- Rear lid of a robot's elbow housing, which swings with the forearm between the cheeks of the upper arm. It is removed to reach a motor and its belt.
- Datum: the elbow axis at mid width; distances to the rear, sideways and up.
- The housing's flat rim lies 45 mm to the rear. It is about 84 mm wide and reaches from 55 mm below the axis to 48 above.
- Four M3 threads, 7.5 mm deep: ±31 sideways, at 36 up and at 42 down.
- A 1.5 mm foam gasket with 4.8 mm screw holes, to be squeezed to 1 mm.
- The motor, 36 mm across at its end and centred 27.5 mm below the axis, reaches 68 mm to the rear.
- As the elbow turns, anything further than 87 mm from its axis hits the upper arm.
- Dust, oil mist, wiping. Yearly need: 600.

The motor's end and the 87 mm swing circle squeeze this lid from both sides. Its back wall stands 74 mm behind the axis and is 2.5 mm thick, which leaves 3.5 mm behind the motor. A square lower corner would then lie √(74² + 53²) = 91 mm from the axis and strike the arm. With a 13 mm edge radius the corner comes to about 86 mm and passes.

It carries no load, so it is moulded in ABS. Round each screw a foot 1 mm high meets the housing, fits the gasket's hole and fixes the squeeze at a third. The heads lie in slots that are open to the rear and to the side, so the mould needs only two halves. Under each head there is a 3 mm floor.

The model, in CadQuery:

```python
"""Elbow cap."""

import math
import cadquery as cq

DRAFT = 1.3  # the links lean in from their parting by this
COVER_WALL = 2.5
COVER_FLOOR = 3  # under a screw's head
NOTCH = 6.4
NOTCH_WALL = 1.8
COVER_FOOT = 4.8  # round each screw a cover stands on the casting, which locates its gasket and sets the squeeze
SEAM_GAP = 1
# edge radius of the flat end, count of sections, rows of (station, back, front, half width, fullness)
ELBOW_FORM = (13, 28, (
    (-61, -53, 46, 40, 4), (-35, -56, 50, 43, 4), (0, -57.5, 52, 43.5, 4), (22, -56.5, 53, 43.5, 3.8),
    (38, -49, 53, 43.5, 3.1), (56, -37, 53, 43.2, 2.3), (78, -33, 53, 43, 2), (112, -33, 53, 43, 2)))
CLEARANCE = {3: 3.4, 4: 4.5, 5: 5.5, 6: 6.6}
CAP_SEAM = 45
CAP_SCREWS = ((31, 36, 45), (-31, 36, 135), (31, -42, -45), (-31, -42, -135))


def section(row, slope):
    """One outline of a link: two halves that meet on the parting plane y = 0 and lean in from it by slope."""
    station, back, front, half, full = row
    middle, depth = (back + front) / 2, (front - back) / 2
    lean = min(slope * half / depth, 0.5)
    fine = [(math.cos(k * math.pi / 400) ** (2 / full) * (k < 200), math.sin(k * math.pi / 400) ** (2 / full)) for k in range(201)]
    run = [0]
    for a, b in zip(fine, fine[1:]):
        run.append(run[-1] + math.dist(a, b))
    step = run[-1] / 7
    unit = []
    for k in range(8):
        s = run[-1] * k / 7
        i = next((i for i, length in enumerate(run) if length > s), 200)
        t = (s - run[i - 1]) / (run[i] - run[i - 1])
        unit.append(tuple(a + (b - a) * t for a, b in zip(fine[i - 1], fine[i])))
    unit += [(-u, v) for u, v in unit[-2::-1]]
    halves = []
    for side in (1, -1):
        points = [cq.Vector(station, side * half * v, middle + depth * u * (1 - lean * v)) for u, v in unit]
        ways = [cq.Vector(0, way * half, -lean * depth) * step for way in (side, -side)]
        halves.append(cq.Edge.makeSpline(points, tangents=ways, parameters=list(range(15)), scale=False))
    return cq.Wire.assembleEdges(halves)


def closing(row, edge):
    """Rows that close a link before row: a flat end with an edge of that radius."""
    station, back, front, half, full = row
    rows = []
    for angle in (8, 16, 24, 32, 40, 48, 56, 63, 70, 76, 81, 85):
        sin, cos = math.sin(math.radians(angle)), math.cos(math.radians(angle))
        less = edge * (1 - cos)
        rows.append((station - edge * sin, back + less, front - less, half - less, full))
    return rows[::-1]


def evenly(rows, count):
    """Rows at even steps, on curves that pass through the given ones and never overshoot them."""
    steps = [math.hypot(b[0] - a[0], max(abs(v - u) for u, v in zip(a[1:4], b[1:4]))) for a, b in zip(rows, rows[1:])]
    rates = [[(v - u) / h for u, v in zip(a, b)] for a, b, h in zip(rows, rows[1:], steps)]
    slopes = [rates[0], *([2 * p * q / (p + q) if p * q > 0 else 0 for p, q in zip(a, b)] for a, b in zip(rates, rates[1:])), rates[-1]]
    out = []
    for i in range(count):
        s, k = i * sum(steps) / (count - 1), 0
        while k < len(steps) - 1 and s > steps[k]:
            s, k = s - steps[k], k + 1
        t, h = s / steps[k], steps[k]
        out.append([(1 + 2 * t) * (1 - t) ** 2 * a + t * (1 - t) ** 2 * h * p + t * t * (3 - 2 * t) * b + t * t * (t - 1) * h * q
                    for a, b, p, q in zip(rows[k], rows[k + 1], slopes[k], slopes[k + 1])])
    return out


def near(rows, k):
    return rows[max(k - 1, 0)], rows[min(k + 1, len(rows) - 1)]


def slant(a, b, i):
    return math.hypot(1, (b[i] - a[i]) / (b[0] - a[0]))


def skin(form, wall=0):
    """The outer body of a link or, with wall, the room inside it."""
    start, count, given = form
    rows = []
    for k, r in enumerate(given):
        a, b = near(given, k)
        rows.append((r[0], r[1] + wall * slant(a, b, 1), r[2] - wall * slant(a, b, 2), r[3] - wall * slant(a, b, 3), r[4]))
    rows = closing(rows[0], max(start - wall, 1)) + rows
    rows[-1] = (rows[-1][0] + wall / 4, *rows[-1][1:])
    rows = evenly(rows, count)
    steep = [min(max(slant(*near(rows, k), 1), slant(*near(rows, k), 2)), 6) for k in range(len(rows))]
    wires = [section(row, math.tan(math.radians(DRAFT)) * s) for row, s in zip(rows, steep)]
    return cq.Workplane(obj=cq.Solid.makeLoft(wires))


def notch(plane, width, start, screw):
    """A drafted slot that runs outward from a cover screw."""
    x, y, angle = screw
    slots = []
    for rise in (0, 40):
        size = width + 2 * rise * math.tan(math.radians(DRAFT))
        slot = cq.Sketch().rect(24 + size, size).vertices().fillet(size / 2 - 0.01).reset()
        slots.append(slot.moved(cq.Location(cq.Vector(12, 0, rise))))
    return (
        cq.Workplane(plane)
        .transformed(rotate=(0, 0, angle), offset=(x, y, start))
        .placeSketch(*slots)
        .loft(ruled=True)
    )


def beyond(plane, offset=0):
    return cq.Workplane(plane).workplane(offset=offset).box(900, 900, 200, centered=(True, True, False))


rim = cq.Plane(origin=(-CAP_SEAM - SEAM_GAP, 0, 0), xDir=(0, -1, 0), normal=(-1, 0, 0))
screws = [screw[:2] for screw in CAP_SCREWS]

# the outer body with its screw notches, and the room inside it with their bosses
outside = skin(ELBOW_FORM).intersect(beyond(rim))
room = skin(ELBOW_FORM, COVER_WALL).intersect(beyond(rim, -1))
for screw in CAP_SCREWS:
    outside = outside.cut(notch(rim, NOTCH, COVER_FLOOR, screw))
    room = room.cut(notch(rim, NOTCH + 2 * NOTCH_WALL, -2, screw))

feet = cq.Workplane(rim).workplane(offset=-SEAM_GAP).pushPoints(screws).circle(COVER_FOOT / 2).extrude(SEAM_GAP)
holes = (
    cq.Workplane(rim)
    .workplane(offset=-SEAM_GAP)
    .pushPoints(screws)
    .circle(CLEARANCE[3] / 2)
    .extrude(SEAM_GAP + COVER_FLOOR + 1)
)

result = outside.cut(room).union(feet).cut(holes)
```
